A turning nut drives this screw up and down by 56 mm to fill and empty a hand-held pipette. The screw itself does not turn. It must hold the piston when the motor is off.

All lengths are from the floor of the carriage's socket, against which the screw pushes.

- Socket: 5.15 mm bore, 8 mm deep, with a 1.5 mm cross pin 2.3 mm from the floor. The pin takes the pull and the torque.
- Nut: M4 x 0.7, 15 mm long. Its near face is at 84.5 mm with the carriage at home and at 28.5 mm at full stroke. Keep at least 10 mm of thread in it.
- Beyond the nut the screw passes a 15 mm motor whose axis is 10 mm away.
- At full stroke a wall stands at 97.9 mm.

The load is 34 N either way at worst. The thread is greased; the surroundings are 15 to 40 °C. Plan for 10,000 a year.

At home the nut's near face is 84.5 mm away and needs 10 mm of thread, while the wall allows 97.9 mm. A length of 96 mm meets both and leaves over 11 mm engaged.

The screw is cold headed from stainless 304 wire and its thread is rolled, which at 10,000 a year wastes less metal and time than cutting. The blank is 3.55 mm, the thread's pitch diameter, because rolling raises the crests from the metal of the roots.

The head is 5 mm across and 4.4 mm long. It leaves 1.75 mm beside the cross hole, where the bare blank would leave 1 mm. It takes 8.7 mm of wire, about 2.5 diameters, hence two blows.

The first 20 mm carry no thread, since the nut never comes nearer than 28.5 mm. The lead angle is atan(0.7 / (3.14 x 3.55)) = 3.6°. Friction of 0.15 on a 60° thread holds up to about 10°, so the piston stays put. The 4 mm thread passes the motor with 0.5 mm to spare.

The part in build123d (millimetres):

```python
"""Lead screw."""

from math import radians, tan
from build123d import *

SCREW_D = 4
SCREW_BLANK = 3.55
SCREW_X, SCREW_LONG, SCREW_HEAD, SCREW_PLAIN, CROSS_PIN, CROSS_PIN_X = -18, 96, (5, 4.4), 20, 1.5, -20.3


def post(x, y, d, z0, z1, draft=0.0):
    """A round post or hole of diameter d at z0, which widens toward z1."""
    plane, high = Plane((x, y, z0), z_dir=(0, 0, z1 - z0)), abs(z1 - z0)
    return Solid.make_cone(d / 2, d / 2 + high * tan(radians(draft)), high, plane) if draft else Solid.make_cylinder(d / 2, high, plane)


with BuildPart() as screw:
    add([post(0, 0, SCREW_HEAD[0], 0, -SCREW_HEAD[1]), post(0, 0, SCREW_BLANK, 0, -SCREW_PLAIN), post(0, 0, SCREW_D, -SCREW_PLAIN, -SCREW_LONG)])
    chamfer(screw.edges().sort_by(Axis.Z)[0], 0.3)
    fillet(screw.edges().sort_by(Axis.Z)[-1], 0.3)
    with Locations(Plane.XZ.shift_origin((0, 0, CROSS_PIN_X - SCREW_X))):
        Hole(CROSS_PIN / 2)

result = screw.part
```
